- Separates an open magazine rack from the closed storage behind it, inside one trough.
- Below: a level floor, its top face 266 mm above the ground (the datum for heights).
- Left and right: walls 25 mm thick, whose inner faces are 300 mm apart at the floor and lean out 15° each, reaching 417 mm apart at 485 mm.
- Above: a lid that rests on those walls at 485 mm. It must never rest on this part.
- The walls have level grain and swell about 1% in height over the year.
- 250 N of contents may be pushed against either face: about 100 N at a friction of 0.4.
- Hands and magazines rub along its top edge.
- Nothing that holds it may show outside the walls.
- Yearly need: 300.

A board between two walls can push them apart if it swells along its length. I run the grain from wall to wall, where pine hardly moves. In height it swells with the walls, and it ends at 483 mm, 2 mm under the lid.

Pine 19 mm thick is enough. A 100 N push at the middle of a 360 mm span gives about 0.7 MPa. It also leaves 5.5 mm of wood on each side of an 8 mm dowel.

The ends are sawn at 15 degrees to meet the walls, and the long edges are rounded by 2 mm for the hands. Two dowels in each end, in level holes 17 mm deep, hold it. They stay hidden, and the walls can be pushed on from either side along one direction.

The part in FreeCAD (millimetres):

```python
"""Divider. Its origin is at its middle, 374.5 mm above the ground; the names that end in _Z are heights above the ground."""

from math import cos, radians, tan

import FreeCAD as App
import Part
from FreeCAD import Vector

BOARD = 25
KEEL_X, KEEL_Z, RIM_Z = 169, 240, 485
SIDE_LEAN = 15
DIVIDER, DIVIDER_EASE, DIVIDER_DROP = 19, 2, 2  # it stands on the bottom and ends just under the rim
BOTTOM = 15
BOTTOM_Z = 251  # a 215 x 280 magazine stands on its long edge under the shut lid
TIP_ROOM = 1
DOWEL_D = 8
DOWEL = 32
DIVIDER_DOWEL_Z = (305, 450)
FLOOR_Z = BOTTOM_Z + BOTTOM
DIVIDER_HIGH = RIM_Z - DIVIDER_DROP - FLOOR_Z
DOWEL_HOLE = DOWEL / 2 + TIP_ROOM


def wall(keel, lean, z, depth=0):
    """How far out a leaning face stands at height z, or a plane so deep behind it."""
    return keel + (z - KEEL_Z) * tan(radians(lean)) - depth / cos(radians(lean))


MID_Z = FLOOR_Z + DIVIDER_HIGH / 2
BOTTOM_X = wall(KEEL_X, SIDE_LEAN, FLOOR_Z, BOARD)
TOP_X = wall(KEEL_X, SIDE_LEAN, FLOOR_Z + DIVIDER_HIGH, BOARD)

outline = Part.makePolygon([
    Vector(-BOTTOM_X, -DIVIDER / 2, -DIVIDER_HIGH / 2),
    Vector(BOTTOM_X, -DIVIDER / 2, -DIVIDER_HIGH / 2),
    Vector(TOP_X, -DIVIDER / 2, DIVIDER_HIGH / 2),
    Vector(-TOP_X, -DIVIDER / 2, DIVIDER_HIGH / 2),
    Vector(-BOTTOM_X, -DIVIDER / 2, -DIVIDER_HIGH / 2),
])
divider = Part.Face(outline).extrude(Vector(0, DIVIDER, 0))
long_edges = [e for e in divider.Edges if abs(e.tangentAt(e.FirstParameter).x) > 0.99]
divider = divider.makeFillet(DIVIDER_EASE, long_edges)

# dowel holes, level, from the leaning ends
for z in DIVIDER_DOWEL_Z:
    x = wall(KEEL_X, SIDE_LEAN, z, BOARD)
    hole = Part.makeCylinder(
        DOWEL_D / 2, 2 * DOWEL_HOLE, Vector(x - DOWEL_HOLE, 0, z - MID_Z), Vector(1, 0, 0)
    )
    divider = divider.cut(hole).cut(hole.mirror(Vector(0, 0, 0), Vector(1, 0, 0)))

result = divider
Part.show(result)
```
